A little gear train must turn the drive from a lying motor to upright axes, and this is its first wheel, running greased on a fixed 1.5 mm steel pin. The motor's nylon pinion, module 0.5 with 8 teeth shifted by +0.3, points at the pin; its axis crosses the pin square, its end is 4.0 mm from the pin's centre and it reaches out to 9.0. A nylon wheel of 30 teeth, module 0.5, shifted by -0.3 and 2.1 mm thick, stands on a parallel pin 10.0 mm away, its face from 0.95 above the motor's axis to 1.15 below it. That pin is on the side away from the motor, and round it a spacer 3.4 mm across rises from the wheel to 4.25 above the motor's axis. The thrust faces lie 1.75 mm below the motor's axis and 4.05 above. Wanted are 3.5:1 from the motor and 3:1 to the wheel, at 2,300 rpm and 1.9 mN m, or 8.5 stalled; 200,000 a year.

Both mates are nylon, so I choose acetal: the unlike pair wears less, and acetal runs well on a steel pin with a bore of 1.56. Injection moulding gives both sets of teeth in one piece, with no joint between them to slip.

The ratios call for 28 face teeth and a pinion of 10. The face teeth lie between 6.9 and 8.0 mm from the axis, within the motor pinion's length, on a disc 1.2 mm thick. The disc is 16.25 across, which clears the wheel's spacer by 10.0 - 8.125 - 1.7 = 0.175 mm, so it must not grow. The small pinion hangs on the same side, past the end of the motor's shaft. Its tips are at 3.1 mm, so 0.9 stays free.

The piece is 5.5 mm long between thrust faces 5.8 apart. Stalled, its pinion passes 8.5/2.5 = 3.4 N. With a form factor of 0.2 that is 3.4/(2.1 x 0.5 x 0.2) = 16 MPa at the tooth's root, which acetal carries. A shift of +0.3 thickens those few teeth.

The model, in FreeCAD:

```python
"""Crown cluster, drawn upside down: z = 0 is the disc's toothed face, 2.75 mm above the motor's axis once in place, and +z points down."""

import math
import FreeCAD as App
import Part
from FreeCAD import Vector


def polar(r, angle):
    return Vector(r * math.cos(math.radians(angle)), r * math.sin(math.radians(angle)), 0)


STAGE_1 = (0.5, 8, 28)
STAGE_2 = (0.5, 10, 30)
PRESSURE_ANGLE, SHIFT, ADDENDUM, BACKLASH = 20, 0.3, 0.9, 0.16  # the last three in modules
GEAR_BORE = 1.56
CLUSTER_PINION = 4.3
CROWN_DISC = 1.2


def crown_offset(stage):
    """From the pinion's axis to the crown's disc."""
    return stage[0] * (stage[1] / 2 + SHIFT + ADDENDUM + 0.3)


def half_tooth(module, teeth, shift, r):
    """Half the angle that an involute tooth takes up at radius r, without backlash."""
    pressure = math.radians(PRESSURE_ANGLE)
    local = math.acos(min(module * teeth / 2 * math.cos(pressure) / r, 1))
    return (math.pi / 2 + 2 * shift * math.tan(pressure)) / teeth + (math.tan(pressure) - pressure) - (math.tan(local) - local)


def gear(module, teeth, shift):
    """A spur gear's outline, with a tooth on +x."""
    pitch = module * teeth / 2
    root, tip = pitch + module * (shift - 1.2), pitch + module * (shift + ADDENDUM)
    start = max(pitch * math.cos(math.radians(PRESSURE_ANGLE)), root + 0.1)
    flank = [(r, math.degrees(half_tooth(module, teeth, shift, r) - BACKLASH / 2 / teeth)) for r in (start, (start + tip) / 2, tip)]
    foot, step = flank[0][1] + math.degrees(0.1 * module / root), 360 / teeth
    outline = []
    for k in range(teeth):
        rising, falling = ([polar(r, k * step + side * a) for r, a in flank] for side in (-1, 1))
        outline.append(Part.Arc(*rising).toShape())
        outline.append(Part.LineSegment(rising[2], falling[2]).toShape())
        outline.append(Part.Arc(*falling[::-1]).toShape())
        outline += Part.makePolygon([
            falling[0],
            polar(root, k * step + foot),
            polar(root, (k + 1) * step - foot),
            polar(start, (k + 1) * step - flank[0][1]),
        ]).Edges
    return Part.Face(Part.Wire(outline))


def crown(stage, face):
    """A disc under z = 0 with face teeth on it, one of them on +x. At each radius they are the rack that fits the pinion."""
    module, mate, teeth = stage
    inner, root, tip = module * teeth / 2 - 0.1, crown_offset(stage), module * (mate / 2 + SHIFT - 0.75)
    profiles = []
    for r in (inner, inner + face):
        rolling = r * mate / teeth
        slope = math.tan(math.acos(module * mate / 2 * math.cos(math.radians(PRESSURE_ANGLE)) / rolling))
        half = rolling * (math.pi / mate - half_tooth(module, mate, SHIFT, rolling)) - BACKLASH * module / 2
        low, high = (half + (h - rolling) * slope for h in (root, tip))
        points = [(-low, -0.01), (low, -0.01), (high, root - tip), (-high, root - tip), (-low, -0.01)]
        profiles.append(Part.makePolygon([Vector(r, y, z) for y, z in points]))
    tooth = Part.makeLoft(profiles, True, True)
    wheel = Part.makeCylinder(inner + face + 0.125, CROWN_DISC, Vector(0, 0, -CROWN_DISC))
    return wheel.fuse([tooth.rotated(Vector(0, 0, 0), Vector(0, 0, 1), k * 360 / teeth) for k in range(teeth)])


def bore(d, z0, z1, size=0.2):
    """A through hole with a chamfered mouth at z0, as a solid to cut away."""
    hole = Part.makeCylinder(d / 2, z1 - z0, Vector(0, 0, z0))
    lead_in = Part.makeCone(d / 2 + size, d / 2 - 0.05, size + 0.05, Vector(0, 0, z0))
    return [hole, lead_in]


cluster = crown(STAGE_1, 1.1)
cluster = cluster.fuse(gear(*STAGE_2[:2], SHIFT).extrude(Vector(0, 0, CLUSTER_PINION)))
cluster = cluster.cut(bore(GEAR_BORE, -CROWN_DISC, CLUSTER_PINION))

result = cluster.removeSplitter()
Part.show(result)
```
